Two plywood plates make the shell of a game controller, and this part keeps them 5 mm apart near the grips. There are four places for it in each controller, so 80,000 a year.

Both plates are 2.5 mm thick. At each place they have matching slots, 14.92 mm long and 2.5 mm wide, one straight above the other. Use the slots' centre line as datum. At two of the places the edge of a circuit board runs parallel to the slot, 2.47 mm from the datum, between the plates; don't touch it.

Hands squeeze the plates together with about 20 N at one place. The parts go in by hand, without glue, and nothing should stand out of the plates where palms rest.

The slots ask for a flat piece 2.5 mm thick, so it is laser-cut from plywood. At that thickness it also stays 1.2 mm clear of the circuit board.

The body is 18 x 5 mm. A 15 mm tab on each long side is 0.08 mm tight in its slot, so friction holds the plates together without glue. The tabs are 2.5 mm high and end flush with the plates' outer faces, where hands rest. Their corners are cut back 0.4 mm to find the slots.

The 5 mm gap is set by shoulders 1.5 mm long at each end of the tab. A 20 N squeeze on them gives 20 / (3 x 2.5) = 2.7 MPa, too little to dent the plates. The face grain runs from plate to plate, along the squeeze.

CAD program (OpenSCAD, mm):

```openscad
// Pad spacer. x runs along the slots, y from plate to plate; z = 0 is one face, so the slots' centre line lies at z = PLY / 2.

$fn = 96;

PLY = 2.5; // set, with the kerf, to each batch of sheet as measured
LEAD_IN = 0.4; // on the corners of tabs
PAD_GAP = 5;
PAD_SPACER_TAB = 15;
PAD_SPACER_L = 18;

// A pair of tabs, pointing up and down y, with their lead-ins.
module tabs(length, over) {
    hull() {
        square([length - 2 * LEAD_IN, over], center = true);
        square([length, over - 2 * LEAD_IN], center = true);
    }
}

module spacer() {
    linear_extrude(height = PLY)
        union() {
            square([PAD_SPACER_L, PAD_GAP], center = true);
            tabs(PAD_SPACER_TAB, PAD_GAP + 2 * PLY);
        }
}

spacer();
```
